A model star tracker ends in a light hood, and this part is that hood. It looks up at 38°, toward the rear of the model.

Requirements:
- It seats on the flat Ø36 mm end of a tapered neck and should carry on from that diameter.
- One M6 screw on the axis holds it. Under the head lies a washer, Ø29 and 3 mm thick, which must bear on flat metal.
- From the barrier it should read as a thin-edged funnel, more than twice as wide at its mouth as at its seat, and no longer than 110 mm.
- Inside and outside are both seen, so no seam.
- Dusted by hand; knocks up to 20 N.
- Four a year, with no money for press tools.

A seamless thin cone in small numbers is a job for spinning: one turned former makes them all. I use 1050 aluminium, which is soft enough to be drawn down over the cone with annealing between stages.

The outer cone runs from Ø36 at the seat, where its corner is rounded to 3.2 mm, to Ø92 at the mouth over 97 mm, a flare of 16° a side. The wall is 1.2 mm, and its bare edge gives the thin rim. The hood weighs about 70 g.

The floor stays closed but for a 6.6 mm hole for the screw. Spinning leaves no sharp corner, so the knee has a 2 mm radius inside. The floor is then flat out to a radius of 15.6 mm, and the washer's 14.5 mm lies fully on it. That matters because the metal is soft: the washer holds nearly the whole floor down, and a knock at the mouth has little free floor to bend.

The model, in build123d:

```python
"""Baffle."""

import math
from build123d import *

THROAT_D = 36
MOUTH_D = 92
BAFFLE_L = 97
BAFFLE_T = 1.2
CLEAR = {3: 3.4, 4: 4.5, 5: 5.5, 6: 6.6, 8: 9}
BAFFLE_FLARE = math.atan2((MOUTH_D - THROAT_D) / 2, BAFFLE_L)
BAFFLE_KNEE_R = 2  # inside; spinning leaves no sharp corner

t, sin, cos = BAFFLE_T, math.sin(BAFFLE_FLARE), math.cos(BAFFLE_FLARE)
with BuildPart() as part:
    with BuildSketch(Plane.XZ) as wall:
        Polygon((CLEAR[6] / 2, 0), (THROAT_D / 2, 0), (MOUTH_D / 2, BAFFLE_L), (MOUTH_D / 2 - t * cos, BAFFLE_L + t * sin),
                (THROAT_D / 2 - t * (1 - sin) / cos, t), (CLEAR[6] / 2, t), align=None)
        fillet(wall.vertices().sort_by_distance((THROAT_D / 2 - t, t, 0))[0], BAFFLE_KNEE_R)
        fillet(wall.vertices().sort_by_distance((THROAT_D / 2 + t, -t, 0))[0], BAFFLE_KNEE_R + t)
    revolve(axis=Axis.Z)

result = part.part
```
